On a walker's handlebar, two posts stand on a 12 mm rod and back up the springs that centre the steering. Each walker has two, so 10 a year.

From the rod's axis: the spring's line runs parallel to the rod, 36 mm above it. The spring, 20 mm outside, seats on the post's face, round a guide sleeve. The post holds this sleeve, there 12 mm across, over 20 mm of length. At full steering the spring pushes on the post with 415 N along the rod.

The rod has one M4 cross thread for each post, level and square to it. On the right-hand post the same screw also holds a sensor bracket against the rear face.

The post rocks with the rod by 6° each way. A link bar passes 11.5 mm ahead of the rod's axis, or 11 mm when it floats back on its screws, and a panel lies 69 mm above the axis. Neither may be touched.

The spring tries to tip the post along the rod with 415 N × 36 mm = 15 N m, and the bore has to resist that. Over 20 mm of length the two ends of the bore take about 1.1 kN each, roughly 9 MPa on the 12 mm rod.

So the post is a 57 mm length of 20 mm square bar in S235. It needs only sawing, drilling and reaming in a jig, which keeps both bores parallel. The bar's width gives 4 mm of wall beside each bore and stays 1.5 mm behind the link, or 1 mm when the link floats back.

The rod's bore is 12.05 mm, with a lead-in at one end for sliding it on. The sleeve's hole is 12 mm, for a press fit. One M4 screw through a 4.5 mm hole stops the post from turning or sliding; the spring loads it with about 47 MPa in shear.

The part in build123d (millimetres):

```python
"""Turn post."""

from functools import cache
from build123d import *

CLEAR = {3: 3.4, 4: 4.5, 5: 5.5, 6: 6.6}  # clearance holes
LEAD_IN = 0.4
ROD_D = 12
SPRING_ARM = 36
POST = 20
GUIDE_PRESS = 12
X, Y, Z = Vector(1, 0, 0), Vector(0, 1, 0), Vector(0, 0, 1)
UP = (Align.CENTER, Align.CENTER, Align.MIN)


def at(point, z=Z, x=None):
    return Location(Plane(origin=Vector(point), x_dir=x, z_dir=z))


def outline(points, plane=Plane.XY):
    """A polygon; a third number rounds that corner."""
    area = sum(a[0] * b[1] - b[0] * a[1] for a, b in zip(points, [*points[1:], points[0]]))
    with BuildSketch(plane) as shape:
        Polygon(*[p[:2] for p in (points if area > 0 else points[::-1])], align=None)
        for p in points:
            if len(p) > 2 and p[2]:
                fillet(shape.vertices().sort_by_distance((p[0], p[1], 0))[0], p[2])
    return shape.sketch


def square(x0, y0, x1, y1, r=0, plane=Plane.XY):
    return outline([(x0, y0, r), (x1, y0, r), (x1, y1, r), (x0, y1, r)], plane)


def block(x0, y0, z0, x1, y1, z1, r=0, mode=Mode.ADD):
    extrude(square(x0, y0, x1, y1, r, Plane.XY.offset(z0)), z1 - z0, mode=mode)


def pegs(points, d, length, way=Z, mode=Mode.ADD):
    with Locations(*[at(p, way) for p in points]):
        Cylinder(d / 2, length, align=UP, mode=mode)


def holes(points, d, depth, way=Z, mouth=0):
    """Holes from the points along way; mouth is the diameter of a 90 degree countersink or lead-in."""
    pegs(points, d, depth, way, Mode.SUBTRACT)
    if mouth:
        with Locations(*[at(p, way) for p in points]):
            Cone(mouth / 2, d / 2, (mouth - d) / 2, align=UP, mode=Mode.SUBTRACT)


def seats(points, d, depth, way=Z):
    holes(points, d, depth, way, d + 2 * LEAD_IN)


def rocker_post(width, top, hole):
    """Sits on the rod, which runs along x"""
    block(-width / 2, -POST / 2, -POST / 2, width / 2, POST / 2, top)
    seats([(width / 2, 0, 0)], ROD_D + 0.05, width, -X)
    holes([(0, -POST / 2, 0)], hole, POST, Y)


@cache
def make_turn_post():
    with BuildPart() as post:
        rocker_post(POST, SPRING_ARM + 11, CLEAR[4])
        holes([(POST / 2, 0, SPRING_ARM)], GUIDE_PRESS, POST, -X)
    return post.part


result = make_turn_post()
```
